- One of two upper holders that keep a pressure housing down between an underwater vehicle's decks and pass the lifting load into the frame.
- Heights are from the deck tops, widths from the centreline.
- Housing: groove Ø124, 12.6 mm wide, axis 32 mm below the deck tops.
- Decks: start 66 mm out on each side. M5 nuts wait beneath them at ±76 mm, for screws from above with Ø15 washers.
- Lifting bar: 16 wide, 10 thick, top face at 41 mm, with an M5 thread on the centreline.
- Load: the bar pushes up with 146 N.
- Room under the float: 180 mm wide and 52 mm high, or 57 mm high inside a pocket 92 wide and 15 long.
- Sea and fresh water.
- 300 a year.

The arch has to squeeze the housing and hold the bar down, in seawater. I rout it from 12 mm HDPE sheet, which enters the 12.6 mm groove and so also stops the housing from sliding.

The feet end 1.5 mm above the decks. That gap stays open, so the screws clamp the housing and not the deck. Each foot is 12.5 mm high, with a flat for the washer and a 5.5 mm hole.

The bar lies under the crown, so lifting presses it against solid plastic. The crown is 12 mm high over a notch 22.4 mm wide; the extra 3.2 mm on each side keeps the cutter's corner radii clear of the bar. The screw hole leaves it 6.5 mm wide. With free legs, 73 N × 76 mm would mean 36 MPa there, above HDPE's 25. The housing keeps the legs from closing in; a pull test must show how far that helps.

CAD program (CadQuery, mm):

```python
"""Arch. Heights run along y, with the deck tops at y = 208, and z runs through the sheet. So AFT points up here."""

import cadquery as cq


def both_sides(half):
    """An outline that is symmetric about x = 0, from the corners of its +x half."""
    return half + other_side(half)


def other_side(corners):
    return [(-c[0], *c[1:]) for c in reversed(corners)]


def plate(corners):
    """A sheet from corners (x, y), or (x, y, radius) where the corner is rounded."""
    body = cq.Workplane("XY").polyline([c[:2] for c in corners]).close().extrude(SHEET)
    for x, y, radius in (c for c in corners if len(c) > 2):
        body = body.edges(cq.selectors.NearestToPointSelector((x, y, SHEET / 2))).fillet(radius)
    return body


SIDES = (1, -1)
CLEAR = {2: 2.4, 2.2: 2.4, 2.5: 2.75, 3: 3.4, 4: 4.5, 5: 5.5, 10: 10.2, 14: 14.2}  # clearance holes
SHEET = 12
DECK_Z = 196
DECK_TOP = DECK_Z + SHEET
HULL_Z = 176
HULL_SEAT = 124  # the arch stands in a groove of the housing, so it cannot slide
CRADLE_SCREW_X = 76
ARCH_GAP, ARCH_SHOULDER, ARCH_TOP = 1.5, 222, 261  # the gap stays open, so the screws squeeze the housing
ARCH_OUTLINE = both_sides([(85, DECK_TOP + ARCH_GAP), (85, ARCH_SHOULDER, 1), (64, ARCH_SHOULDER, 4), (34, ARCH_TOP, 30)])
BAR_W = 16
BAR_T = 10
BAR_Z = 239
BAR_TOP = BAR_Z + BAR_T
ARCH_NOTCH = both_sides([(BAR_W / 2 + 3.2, HULL_Z), (BAR_W / 2 + 3.2, BAR_TOP, 3.2)])

ARCH_FOOT_HOLES = (
    cq.Workplane("XZ", origin=(0, ARCH_SHOULDER, 0))
    .pushPoints([(s * CRADLE_SCREW_X, SHEET / 2) for s in SIDES])
    .circle(CLEAR[5] / 2)
    .extrude(ARCH_SHOULDER - DECK_TOP)
)
ARCH_CROWN_HOLE = (
    cq.Workplane("XZ", origin=(0, ARCH_TOP, SHEET / 2))
    .circle(CLEAR[5] / 2)
    .extrude(ARCH_TOP - BAR_TOP)
)

arch = (
    plate(ARCH_OUTLINE)
    .cut(cq.Workplane("XY", origin=(0, HULL_Z, 0)).circle(HULL_SEAT / 2).extrude(SHEET))
    .cut(plate(ARCH_NOTCH))
    .cut(ARCH_FOOT_HOLES)
    .cut(ARCH_CROWN_HOLE)
)

result = arch
```
